A cold plate's frame has a nut and a wire bail at each corner, and neither may get lost. Design the part that keeps both there; one version should fit all corners, 8,000 a year, in a V-0 material.

Origin: stud axis on the frame's top; x outward, y lengthwise.
- Frame: 5.5 mm thick, ending at y = 6. A 2 mm slot starts at y = -6. At other corners these two swap sides. A 2.2 mm hole lies at x = 7.
- Nut: flange 10.5 mm across and 2.5 mm thick, body 8.7 mm. It turns, and lifts 3 mm.
- Bail: 1.2 mm wire, axle along y at x = -8.5, z = 0.8. Its legs, 14.4 mm between centres, lean outward from 21° to 51° from upright. It must stop at both ends and stay there until a finger moves it.

Locked, the bail's toe is pulled down with 55 N at y = 10, which pries the axle over the frame's end.

At 8,000 a year this is one injection moulding in PA6-GF30 V0, symmetrical about the x axis so that it fits every corner.

Two legs snap under the frame, one at its end and one through the slot. Each is 1 mm thick with 8.3 mm free and catches by 0.55 mm: 1.5 × 1 × 0.55 / 8.3² = 1.2% strain. A 2 mm peg locates it. A cage on the inner side and a finger on the outer reach 0.7 mm over the nut's flange, with their lips at z = 5.5 for the 3 mm of lift.

The axle lies in a 1.5 mm groove that the frame closes. The hook's pull lifts its far end with about 55 × 4 / 11.2 = 20 N. Cheeks 1.5 mm thick tie deck, legs and sole together, and their ramps stop the locked bail; small teeth stop it at 21°. Between the two, 0.5 mm pips make it click.

Above each catch the part is open, so a mould blade forms it without a slide.

The model, in FreeCAD:

```python
"""Retainer."""

import FreeCAD as App
import Part
from FreeCAD import Vector
from math import cos, radians, tan

FRAME_T = 5.5
EAR_L = 115
STUD_Y = 51.5
PEG_HOLE = 2.2
PEG_X = 7
LEG_Y = EAR_L / 2 - STUD_Y  # from a stud to the frame's end, and to its slot
NUT_D = 8.7
NUT_FLANGE_D = 10.5
NUT_FLANGE_T = 2.5
FLOAT = 3
WIRE_D = 1.2
BAIL_W = 14.4
UNLOCKED = 21
LOCKED = 51
PIVOT_X = -8.5
PIVOT_Z = 0.8
DRAFT, SHUT_OFF, PLAY = 0.6, 3, 0.1
DECK_Z, DECK_T, DECK_IN, DECK_OUT, DECK_W, DECK_CHAMFER = 4, 1.3, -10.5, 8.2, BAIL_W - WIRE_D, 1
SOLE_CHAMFER, LUG_X, LUG_Y, RIM_T, WELL_L = 4, 4.2, 7.6, 1.2, 3.5
CAGE_R, CAGE_T, CAGE_ARC, FINGER_ARC = NUT_FLANGE_D / 2 + 0.2, 1.5, 100, 36
LIP_R, LIP_Z, LIP_T = NUT_D / 2 + 0.2, NUT_FLANGE_T + FLOAT, 1.2
CHEEK_T, CHEEK_H = LUG_Y - LEG_Y - PLAY, LIP_Z + LIP_T - DECK_Z  # the cheeks carry the bail's load from the deck to legs and sole
LEG_T, LEG_W, CATCH, CATCH_LAND, CATCH_H, BLADE_T = 1, 2.5, 0.65, 0.3, 1.6, 1.1  # the legs snap under the frame
LEG_L, NECK_X, POST_X, RIB_END, RIB_Y, PEG_H = DECK_Z + FRAME_T + PLAY, -2, 2.7, -4.6, (3.8, 5.2), 1.5
LOCK_X = PIVOT_X + (DECK_Z - PIVOT_Z) * tan(radians(LOCKED)) + WIRE_D / 2 / cos(radians(LOCKED))
UNLOCK_X = PIVOT_X + (DECK_Z - PIVOT_Z) * tan(radians(UNLOCKED)) - WIRE_D / 2 / cos(radians(UNLOCKED))
PIP_X = PIVOT_X + (LIP_Z - PIVOT_Z) * tan(radians(LOCKED + UNLOCKED) / 2)
PIP_R, PIP_H, TOOTH_H = 1.2, 0.5, 0.9  # the bail's legs snap over a 45 degree pip, with 3 to 4 N at the top bar

X, Y, Z = Vector(1, 0, 0), Vector(0, 1, 0), Vector(0, 0, 1)


def polygon(points):
    """A flat face from its corners."""
    return Part.Face(Part.makePolygon([*points, points[0]]))


def plate(outline, z, height):
    """A prism on an XY outline at z."""
    return polygon([Vector(x, y, z) for x, y in outline]).extrude(Z * height)


def bar(outline, half_width):
    """A prism on an XZ outline, as far to -Y as to +Y."""
    return polygon([Vector(x, -half_width, z) for x, z in outline]).extrude(Y * (2 * half_width))


def drafted(outline, z, height, draft):
    """A prism on a convex, counterclockwise XY outline at z, narrowing by the draft towards its other end."""
    inset = abs(height) * tan(radians(draft))
    start = [Vector(x, y, z) for x, y in outline]
    end = []
    for before, point, after in zip(start[-1:] + start[:-1], start, start[1:] + start[:1]):
        a, b = (point - before).normalize(), (after - point).normalize()
        end.append(point + (b - a) * (inset / a.cross(b).z) + Z * height)
    sides = [polygon([start[i - 1], start[i], end[i], end[i - 1]]) for i in range(len(start))]
    return Part.makeSolid(Part.makeShell([polygon(start), polygon(end), *sides]))


def mirrored(shape):
    """The shape's mirror image on the other side of the XZ plane."""
    return shape.mirror(Vector(0, 0, 0), Y)


def snap_leg(length, blade=False):
    """A leg from its root at z = -length to its catch at z = 0, with the barb toward -X; or the mould's blade, which comes to the catch past the root."""
    lean, spread = length * tan(radians(DRAFT)), length * tan(radians(SHUT_OFF))
    barb_side = [(lean + LEG_T, -length), (LEG_T - lean, CATCH_H), (PLAY, CATCH_H), (-CATCH, CATCH_LAND), (-CATCH, 0)]
    blade_side = [(-BLADE_T - spread, -length), (-BLADE_T, 0)]
    root, tip = LEG_W / 2 + spread, LEG_W / 2 - CATCH_H * tan(radians(SHUT_OFF))
    width = polygon([
        Vector(-LEG_W, -root, -length),
        Vector(-LEG_W, root, -length),
        Vector(-LEG_W, tip, CATCH_H),
        Vector(-LEG_W, -tip, CATCH_H),
    ]).extrude(X * (2 * LEG_W))
    return bar([(0, 0), (lean, -length)] + (blade_side if blade else barb_side), LEG_W).common(width)


def in_slot(leg):
    """A leg or blade, turned catch down and set at the frame's end, on the +Y side; half a turn about Z takes it through the slot."""
    turned = leg.rotated(Vector(0, 0, 0), Vector(1, 1, 0), 180)
    return turned.translated(Vector(0, LEG_Y + PLAY, -FRAME_T - PLAY))


def both_sides(*half):
    """An outline from its half on the +Y side."""
    return [*reversed(half), *[(x, -y) for x, y in half]]


under, side, cage = DECK_Z - DECK_T, DECK_W / 2, CAGE_R + CAGE_T
corner = (DECK_IN, side - DECK_CHAMFER)

# cheeks, on whose ramps the locked bail stops
ramp = bar(
    [
        (LOCK_X, DECK_Z),
        (DECK_OUT, DECK_Z),
        (DECK_OUT, DECK_Z + CHEEK_H),
        (LOCK_X + CHEEK_H * tan(radians(LOCKED)), DECK_Z + CHEEK_H),
    ],
    DECK_W,
)
cheek = drafted(
    [(-LUG_X, LUG_Y - CHEEK_T), (LUG_X, LUG_Y - CHEEK_T), (LUG_X, LUG_Y), (-LUG_X, LUG_Y)],
    DECK_Z,
    CHEEK_H,
    DRAFT,
).common(ramp)

# deck, with the lugs under the cheeks
deck = plate(
    both_sides(corner, (DECK_IN + DECK_CHAMFER, side), (LOCK_X, side), (LOCK_X, LUG_Y), (LUG_X, LUG_Y)),
    under,
    DECK_T,
)

# sole, and the ribs that bear the bail's axle
post_mid = (POST_X + LUG_X) / 2
posts = drafted(both_sides((POST_X, LUG_Y), (LUG_X, LUG_Y)), under, -under, DRAFT)
nose = drafted(
    both_sides((post_mid, LEG_Y + LUG_X - post_mid), (DECK_OUT, LEG_Y - SOLE_CHAMFER)),
    under,
    -under,
    DRAFT,
)
rib = drafted(
    [(DECK_IN, RIB_Y[0]), (RIB_END, RIB_Y[0]), (RIB_END, RIB_Y[1]), (DECK_IN, RIB_Y[1])],
    under,
    -under,
    DRAFT,
)

# the room between the lugs and round the finger, down to the sole
open_top = drafted(both_sides((NECK_X, LEG_Y + PLAY), (DECK_OUT, LEG_Y + PLAY)), DECK_Z, -DECK_T, SHUT_OFF)
retainer = deck.multiFuse([cheek, mirrored(cheek), posts, nose, rib, mirrored(rib)]).cut(open_top)

# rim, with the teeth that stop the unlocked bail
well = Part.makeBox(
    WELL_L, DECK_W - 2 * RIM_T, LIP_Z - DECK_Z, Vector(DECK_IN + RIM_T, RIM_T - side, DECK_Z)
)
upright = [e for e in well.Edges if abs(e.Vertexes[0].Z - e.Vertexes[1].Z) > 0.1]
well = well.makeFillet(RIM_T, upright)
rim = plate(
    both_sides(
        corner,
        (DECK_IN + DECK_CHAMFER + TOOTH_H, side + TOOTH_H),
        (UNLOCK_X, side + TOOTH_H),
        (UNLOCK_X, side),
        (NECK_X, side),
    ),
    DECK_Z,
    LIP_Z - DECK_Z,
).cut(well)
retainer = retainer.fuse(rim)

# cage and finger, whose lips reach over the nut's flange
lip_profile = polygon([
    Vector(LIP_R, 0, 0),
    Vector(cage, 0, 0),
    Vector(cage, 0, under),
    Vector(cage - 2 * PLAY, 0, LIP_Z + LIP_T),
    Vector(LIP_R, 0, LIP_Z + LIP_T),
])
for middle, arc in ((180, CAGE_ARC), (0, FINGER_ARC)):
    lip = lip_profile.revolve(Vector(0, 0, 0), Z, arc).rotated(Vector(0, 0, 0), Z, middle - arc / 2)
    retainer = retainer.fuse(lip)

# the room under the lips, in which the nut's flange turns and floats
nut_room = Part.makeCone(CAGE_R + LIP_Z * tan(radians(SHUT_OFF)), CAGE_R, LIP_Z)
retainer = retainer.cut(nut_room)

# the axle's bearings, closed by the frame
bearing_w, bearing_h = WIRE_D + 3 * PLAY, PIVOT_Z + WIRE_D / 2 + PLAY
bearing_top = bearing_w / 2 - bearing_h * tan(radians(2))
bearings = bar(
    [
        (PIVOT_X - bearing_w / 2, 0),
        (PIVOT_X + bearing_w / 2, 0),
        (PIVOT_X + bearing_top, bearing_h),
        (PIVOT_X - bearing_top, bearing_h),
    ],
    side,
)
retainer = retainer.cut(bearings)

peg = Part.makeCylinder(PEG_HOLE / 2 - PLAY, PEG_H, Vector(PEG_X, 0, -PEG_H))
pip = Part.makeCylinder(PIP_R, RIM_T, Vector(PIP_X, side - RIM_T, LIP_Z), Y).fuse(
    Part.makeCone(PIP_R, PIP_R - PIP_H, PIP_H, Vector(PIP_X, side, LIP_Z), Y)
)
leg = in_slot(snap_leg(LEG_L))
blade = in_slot(snap_leg(LEG_L + CHEEK_H, blade=True))
retainer = (
    retainer.multiFuse([peg, pip, mirrored(pip), leg, leg.rotated(Vector(0, 0, 0), Z, 180)])
    .cut(blade)
    .cut(blade.rotated(Vector(0, 0, 0), Z, 180))
    .removeSplitter()
)

result = retainer
Part.show(result)
```
